The motor of our vacuum pump is a four-pole capacitor motor for 100 V, 50 Hz, giving 35 W. Design the core that carries its winding.

Inside it turns a rotor 43.6 mm in diameter and 50 mm long, with a gap of 0.2 mm all round. Outside, only an aluminium tube holds it, with a bore of 80.0 mm and a 3.5 mm wall, heated and shrunk on. It must still grip at 80 °C, against 0.45 N m.

Main and auxiliary winding share the slots. Reckon with 120 turns of 0.4 mm enamelled wire in each of 24 slots, fed in through the slot's mouth, and keep the copper insulated from the steel. Four M4 bolts run lengthwise through the core on a 69 mm circle, 90° apart, and the coil heads must stay inside them. The yearly number is 4,000.

An alternating field heats solid steel, so the core is a stack of stamped 0.5 mm sheets of M400-50A, 50 mm long like the rotor. The bore is 44 mm for the 0.2 mm gap. The outside is ground to 80.1: the tube outgrows the steel by 11.5e-6 x 80 x 60 = 0.055 mm at 80 °C, and 0.045 of grip is left.

Between the 24 slots stand parallel teeth 2.6 mm wide, so the flux is as dense at the root as near the tip. Each slot has about 36 mm². The copper takes 120 x 0.126 = 15 mm², or 42%, which leaves room for feeding in and for an epoxy coat of 0.2 mm.

The slots end at a radius of 31 mm, since the bolts begin at 32.5. The bolt holes leave 4.5 of the 9 mm yoke, so they sit in line with teeth, whose roots add steel.

The part in CadQuery (millimetres):

```python
"""Stator core."""

from math import cos, radians, sin, tan
import cadquery as cq


def polar(r, angle):
    return r * cos(radians(angle)), r * sin(radians(angle))


def square(circle):
    return [polar(circle / 2, angle) for angle in (45, 135, 225, 315)]


TIE_HOLE = 4.5
STATOR_D = 80
STATOR_BORE = 44
CORE_L = 50
STATOR_TIGHT = 0.1
SLOTS = 24
SLOT_RADII = (23, 31)
TOOTH = 2.6
THROUGH_BOLTS = square(69)


def stator_slots():
    """The room for wire between the parallel-sided teeth."""
    half = [(r, r * tan(radians(180 / SLOTS)) - TOOTH / 2) for r in SLOT_RADII]
    slot = (
        cq.Workplane("XY")
        .polyline([(x, -y) for x, y in half] + half[::-1])
        .close()
        .extrude(CORE_L)
        .edges("|Z")
        .fillet(0.6)
    )
    opening = (
        cq.Workplane("XY")
        .center(SLOT_RADII[0] - 0.5, 0)
        .rect(3, 1.8)
        .extrude(CORE_L)
    )
    cutter = slot.union(opening).val()
    return (
        cq.Workplane("XY")
        .polarArray(0, 180 / SLOTS, 360, SLOTS)
        .eachpoint(lambda loc: cutter.moved(loc))
    )


core = (
    cq.Workplane("XY")
    .circle((STATOR_D + STATOR_TIGHT) / 2)
    .circle(STATOR_BORE / 2)
    .pushPoints(THROUGH_BOLTS)
    .circle(TIE_HOLE / 2)
    .extrude(CORE_L)
    .cut(stator_slots())
)

result = core
```
